A control box on a workshop cart has a door of about 2 kg that turns on two 3 mm pins, one at the top and one at the bottom, and each pin needs a fixed lug on the box. Seen along the pin, the box's front plate lies 10 mm behind the pin's axis. The door is a shallow pan. Its side wall stands 5 to 7 mm from the axis on the outer side and reaches 6 mm past it toward the box. The door opens 92°, and that wall then swings round between pin and box. The pin must stay fixed in the lug while the door turns on it; 120 lugs a year.

The door's own side wall sets the shape, because on opening it sweeps through the space where a straight lug would stand. Its far corner runs at a radius of 9.2 mm about the pin. I therefore lead the lug sideways from the pin as a narrow neck, 8 mm high, and turn it back to the box only from 12 mm on. The open door's wall rests in that corner with about 0.8 mm to the neck.

The foot is 12 mm wide where it is welded to the front plate. Round the pin the end has a 4 mm radius.

It is laser-cut from 4 mm S235. The door's top wall rests on the upper lug, which therefore carries the whole 2 kg: 20 N at 12 mm bends the neck, 8 mm wide and 4 mm thick, to about 11 MPa, and S235 yields at 235 MPa. The hole is reamed to 2.97 mm, so the 3 mm pin presses in and stays put. The lug is painted with the box.

The model, in CadQuery:

```python
"""Hinge lug."""

import cadquery as cq

BRACKET_T = 4
DOOR_Y = -1522
BOX_FRONT = -1505
HINGE_IN = 7
HINGE_PIN = 3
HINGE_R = 4
HINGE_NECK = (12, 24)
HINGE_SEAT = HINGE_PIN - 0.03
HINGE_Y = DOOR_Y + HINGE_IN

foot = BOX_FRONT - HINGE_Y

lug = (
    cq.Workplane("XY")
    .moveTo(0, -HINGE_R)
    .threePointArc((HINGE_R, 0), (0, HINGE_R))
    .lineTo(-HINGE_NECK[0], HINGE_R)
    .lineTo(-HINGE_NECK[0], foot)
    .lineTo(-HINGE_NECK[1], foot)
    .lineTo(-HINGE_NECK[1], -HINGE_R)
    .close()
    .extrude(BRACKET_T)
    .faces(">Z")
    .workplane(origin=(0, 0, 0))
    .hole(HINGE_SEAT)
)

result = lug
```
